A small tractor motor has to be fixed to the front of a foam pylon, and this part spreads its load. Take the motor's axis as the datum. The motor's mount has a flange 23 mm across and 1.5 mm thick, with four M2 × 6 screws on an 18 mm circle, at 45° to the vertical; washers (0.3 mm) and nuts (1.6 mm) go behind. The shaft, with a 6 mm clip, reaches 2 mm behind the flange. The pylon's face is 30 mm wide and runs from 18 mm above the axis to 47 mm below, its top corners rounded to 8 mm. It has a round pocket for the nuts, 24 mm across and 4 mm deep. Thrust is 2.1 N, pulling away from the foam, and peak torque is 0.035 N m. Make ten a year.

Thrust tries to peel this plate off the foam, so glued area matters more than strength. The nut pocket takes away the middle, and there is little room above the axis. The plate therefore hangs low: 38 × 26 mm, reaching 14 mm above the axis and 24 mm below. Outside the pocket about 505 mm² stays glued, and 2.1 N over that is 0.004 MPa on average. The middle of that area lies 9.5 mm below the axis, so the pull is greatest at the plate's top edge: about 0.011 MPa, still little for the foam.

Plywood glues well to foam and takes the nuts' pressure through their washers. At 2 mm thick the screw stack is 1.5 + 2 + 0.3 + 1.6 = 5.4 mm, so a 6 mm screw fills its nut and stands out by 0.6 mm, well inside the pocket.

An 8 mm centre hole clears the shaft's clip, and the four screw holes are 2.2 mm. The corners have a 6 mm radius. Everything is one flat outline, so the laser cuts it complete.

The part in build123d (millimetres):

```python
"""Motor plate. The origin lies on the motor's axis, in the glued face; x points up the pylon's face, z forward."""

from build123d import *

PLATE_W, PLATE_H, PLATE_T, PLATE_DROP, PLATE_R, PLATE_BORE = 26, 38, 2, 5, 6, 8
SCREW_PCD = 18
SCREW_HOLE = 2.2


def screw_circle():
    return PolarLocations(SCREW_PCD / 2, 4, start_angle=45)


with BuildPart() as plate:
    with BuildSketch():
        with Locations((-PLATE_DROP, 0)):
            RectangleRounded(PLATE_H, PLATE_W, PLATE_R)
        Circle(PLATE_BORE / 2, mode=Mode.SUBTRACT)
        with screw_circle():
            Circle(SCREW_HOLE / 2, mode=Mode.SUBTRACT)
    extrude(amount=PLATE_T)

result = plate.part
```
